- Front wheel of a 1:18 toy sports car, in grey. It hangs just clear of the floor and only spins when touched, but it is what people see first from the side.
- Datum: inner side of the tyre, z = 0, outward positive.
- The tyre is soft rubber, 10 mm wide and 31 mm across, with a 21.9 mm bore before stretching. On the outer side it has a recess, 24.8 mm across and 1.5 mm deep.
- A 2 mm steel pin with a knurled tip comes from inside, ends at z = 5.9 and turns with the wheel.
- The fender's boss, in which the pin turns, ends at z = 1.0.
- Children will pull at the wheel. It has to stay on.
- No paint. 400,000 a year.

Grey ABS gives the colour straight from the mould, and all features open along the axle, so a two-plate mould does it.

The tyre's seat is 22.6 mm across. It stretches the 21.9 mm bore by 0.7 mm, which holds the tyre without glue. A flange 24.6 mm across fills the recess on the outer side and gives the wheel a visible edge. The ring under the tyre is 1.2 to 1.5 mm thick.

Five twin spokes, each forked toward the ring, are dished 2.6 mm inward at the hub, so the wheel looks deep although it is only 10 mm wide.

The hub is 5.2 mm across and starts at z = 1.2, which leaves 0.2 mm to the fender's boss. Its bore widens at the mouth to guide the pin, then grips the knurl from z = 2 on with 0.02 mm of interference. It is closed at z = 6.1, so no pin shows outside. The pull-off force has to be tested.

The model, in CadQuery:

```python
"""Front rim."""

import cadquery as cq
from math import atan2, cos, degrees, hypot, radians, sin, tan

DRAFT = 0.8
PIN_D = 2
KNURLED = 0.02
FRONT_R = 15.5
FRONT_WIDTH = 10
TYRE_DEPTH = 4.2
SPOKES = 5
DISH = 2.6


def polar(radius, angle):
    return radius * cos(radians(angle)), radius * sin(radians(angle))


def bearing(a, b):
    return degrees(atan2(b[1] - a[1], b[0] - a[0]))


def span(a, b):
    return hypot(b[0] - a[0], b[1] - a[1])


def turned(profile):
    """A body of revolution from points (radius, place along the axis)."""
    return cq.Workplane("XZ").polyline(profile).close().revolve(360, (0, 0), (0, 1))


def rim(radius, width, bore, hub_from):
    """Five twin spokes, each forked, dished toward the hub. The tyre's inner side lies at z = 0."""
    seat, face = radius - TYRE_DEPTH, width - 0.5
    knee = (0.52 * seat, 0.85)

    spoke = cq.Workplane("XY")
    for end in ((0, knee[1]), polar(seat - 0.7, 27), polar(seat - 0.7, 2)):
        middle = ((knee[0] + end[0]) / 2, (knee[1] + end[1]) / 2)
        spoke = spoke.union(
            cq.Workplane("XY", origin=(0, 0, face - DISH - 2.6))
            .pushPoints([middle])
            .slot2D(span(knee, end) + 1.15, 1.15, bearing(knee, end))
            .extrude(DISH + 2.6, taper=0.6)
        )
    spoke = spoke.union(spoke.mirror("XZ"))

    wheel = spoke
    for i in range(1, SPOKES):
        wheel = wheel.union(spoke.rotate((0, 0, 0), (0, 0, 1), i * 360 / SPOKES))

    wheel = wheel.intersect(turned([
        (0, face - DISH), (2.2, face - DISH), (knee[0], face - 0.7), (seat, face),
        (seat, face - 2.2), (knee[0], face - 2.9), (0, face - DISH - 2.6),
    ]))
    wheel = wheel.union(turned([
        (seat - 0.15, 0.2), (seat, face - 1), (seat + 1, face - 1), (seat + 0.9, face + 0.2),
        (seat - 0.3, face + 0.2), (seat - 1.1, face - 0.8), (seat - 1.5, face - 2), (seat - 1.35, 0.2),
    ]))

    # The hub, drafted both ways from its widest place
    hub_r, root, tip = 5.2 / 2, face - DISH - 1.6, face - DISH + 0.3
    slope = tan(radians(DRAFT))
    wheel = wheel.union(turned([
        (0, hub_from), (hub_r - (root - hub_from) * slope, hub_from), (hub_r, root),
        (hub_r - (tip - root) * slope, tip), (0, tip),
    ]))

    start = cq.Workplane("XY", origin=(0, 0, hub_from))
    wheel = wheel.cut(start.circle((bore - KNURLED) / 2).extrude(face - DISH - 0.8 - hub_from))
    return wheel.cut(start.circle((bore + 0.2) / 2).extrude(2 - hub_from, taper=DRAFT))


result = rim(FRONT_R, FRONT_WIDTH, PIN_D, 1.2)
```
